A 1.8 N surge protector hooks under the lower lip of an EN 60715 rail (35 x 7.5 mm, 1 mm lips) and needs a sliding catch for the upper lip, which engages when the device is pushed on, stops it rattling and releases by screwdriver with at most 20 N. Measured up from the rail's middle and back from its front face, the base guides the catch in grooves 16.8 mm across and 3.4 mm deep, from 24 to 41 mm up, open behind over 12.5 mm and wider above; the base ends at 45 mm, the catch may reach 62 mm, and the wall is 7.5 mm back. A 3 mm coil spring of 2.4 N/mm, 18 mm long when free, presses it down from a post at 35.5 mm; 200,000 a year are needed for -30 to 70 °C, self-extinguishing if possible, and none may drop out off the rail.

With a steel coil supplying the force, the catch only has to slide and snap in. Acetal does both well and is injection moulded in a two-plate mould. It is not a self-extinguishing grade, so that wish is missed.

The nose reaches 1.5 mm behind the lip. Its ramp, about 35° to the push, lets the rail lift it. A heel then rests on the rail's edge before the catch is fully down, so the spring keeps pressing: about 3.3 mm x 2.4 N/mm = 8 N, over four times the device's weight.

The seat leaves the spring 15 mm long off the rail. Shoulders stop the lift at 2.7 mm, where the force is 5.7 x 2.4 = 14 N, inside the 20 N limit.

Two 1.2 mm thick legs carry barbs that spring in about 0.7 mm on the way up the grooves and then catch above them. The tab stands 7.2 mm above the base, with a 4.2 mm eye for the screwdriver.

The model, in build123d:

```python
"""Rail latch."""

from build123d import *

SIDES = (-1, 1)
HEIGHT = 90
MID = HEIGHT / 2
BACK_Y = 5
WALL = 1.5
RIB = 1.2
END_Z = MID - WALL
RAIL_Z = 17.7
LIP_SLOT = 1.3
HOOK_Z = 15.5
GROOVE_X, GROOVE_Y, GROOVE_Z = 8.4, 3.4, (24, 41)
HEEL_Z = 17  # the latch's heel presses the rail's edge with the spring's 8 N
ROOF_Y, RAMP_Y = GROOVE_Y - 0.2, LIP_SLOT + 0.6
LATCH_LIFT = 2.7
LATCH_SEAT = 20.5
TAB_W, TAB_Z, TAB_CROWN, EYE_D, EYE_Z = 12, 52.2, 1, 4.2, 48.8


def bar(u0, u1, v0, v1, mode=Mode.ADD):
    """A rectangle between its bounds."""
    with Locations(((u0 + u1) / 2, (v0 + v1) / 2)):
        Rectangle(abs(u1 - u0), abs(v1 - v0), mode=mode)


half, wing, front = TAB_W / 2, GROOVE_X - 0.2, 0.2
shoulder, catch = GROOVE_Z[0] - LATCH_LIFT, GROOVE_Z[1]
with BuildPart() as latch:
    with BuildSketch(Plane.XZ.offset(-BACK_Y)):
        with BuildLine():
            crown = ThreePointArc((half, TAB_Z - TAB_CROWN), (0, TAB_Z), (-half, TAB_Z - TAB_CROWN))
            Polyline(crown @ 1, (-half, shoulder), (half, shoulder), crown @ 0)
        make_face()
        with Locations((0, EYE_Z)):
            Circle(EYE_D / 2, mode=Mode.SUBTRACT)
    extrude(amount=BACK_Y - front)
    with BuildSketch(Plane.YZ):  # ramped nose
        Polygon((LIP_SLOT, HOOK_Z), (RAMP_Y, HOOK_Z), (BACK_Y, RAIL_Z), (BACK_Y, shoulder), (front, shoulder), (front, HEEL_Z), (LIP_SLOT, HEEL_Z))
    extrude(amount=wing, both=True)
    with BuildSketch(Plane.XZ.offset(-front)):  # wings that end in barbed spring legs
        Polygon((half, shoulder), (wing, shoulder), (wing, catch), (wing + 0.9, catch), (wing + 0.9, catch + 0.5), (wing - 0.2, catch + 2.5), (half + 1, catch + 2.5), (half + 1, catch - 12), (half, catch - 12))
        mirror(about=Plane.YZ)
    extrude(amount=front - ROOF_Y)
    with BuildSketch(Plane.XZ):  # spring channel and coring
        bar(-1.7, 1.7, LATCH_SEAT, MID)
        bar(-half, half, END_Z, TAB_Z)
        for s in SIDES:
            bar(s * (1.7 + RIB), s * (half - RIB), shoulder - RIB, END_Z - RIB)
            bar(s * (1.7 + RIB), s * (wing - RIB), HEEL_Z + RIB, shoulder - RIB)
    extrude(amount=-ROOF_Y, mode=Mode.SUBTRACT)

result = latch.part
```
